Needed: the stub axle for the free end of a plastic roller that turns silicon wafers in a clean room. A motor drives the roller's other end.

- Datum: the bearing's face on the roller side.
- The bearing is a 684: bore 4 mm, 4 mm wide, inner ring 5.6 mm outside. It lies wholly in front of the datum.
- The roller is acetal. Its end, 12 mm in diameter, begins 0.8 mm behind the datum and has a drilled hole 5 mm in diameter and 17 mm deep.
- The axle must stay fixed in the roller without glue or screws, and keep the roller's end off the bearing.
- Load: 4 N across the axle at the bearing, at 20 rpm. The bearing is pushed on along the axis at assembly.
- 40 pieces a year.

The load is small: 4 N acting 2 mm in front of the shoulder gives 8 N·mm, or 1.3 MPa in a 4 mm journal. Holding in plastic matters more than strength.

The axle is turned from stainless 303 in two steps. The journal is 4 mm in diameter and 4 mm long, so it fills the bearing. The shank is 5.06 mm in diameter, 0.06 mm over the hole, and is pressed in. It is 15 mm long: 14.2 mm sits in the acetal, five times the 2.8 mm from the bearing's middle to the roller's end, so the axle cannot rock. The hole still has 2.8 mm to spare at its floor.

The remaining 0.8 mm of shank stands out of the roller. Its shoulder bears on the inner ring only, since 5.06 mm is less than 5.6 mm, and takes the push when the bearing goes on. Chamfers of 0.3 mm at both ends lead into hole and bearing.

CAD program (build123d, mm):

```python
"""Roller axle."""

from typing import NamedTuple
from build123d import *

class Bearing(NamedTuple):
    number: int
    bore: float
    d: float
    wide: float


PRESS = 0.06
ROLLER_BEARING = Bearing(684, 4, 9, 4)
AXLE_D = 5
AXLE_L = 15


def turned(*steps, start=0, broken=0.3):
    """Revolves (diameter, length) steps about z, with both ends chamfered."""
    points, z = [], start
    for d, long in steps:
        points += [(d / 2, z), (d / 2, z + long)]
        z += long
    first, last = points[0][0], points[-1][0]
    with BuildSketch(Plane.XZ, mode=Mode.PRIVATE) as profile:
        Polygon((0, start), (first - broken, start), (first, start + broken), *points[1:-1], (last, z - broken), (last - broken, z), (0, z), align=None)
    revolve(profile.sketch, Axis.Z)


with BuildPart() as part:
    turned((ROLLER_BEARING.bore, ROLLER_BEARING.wide), (AXLE_D + PRESS, AXLE_L), start=-ROLLER_BEARING.wide)

result = part.part
```
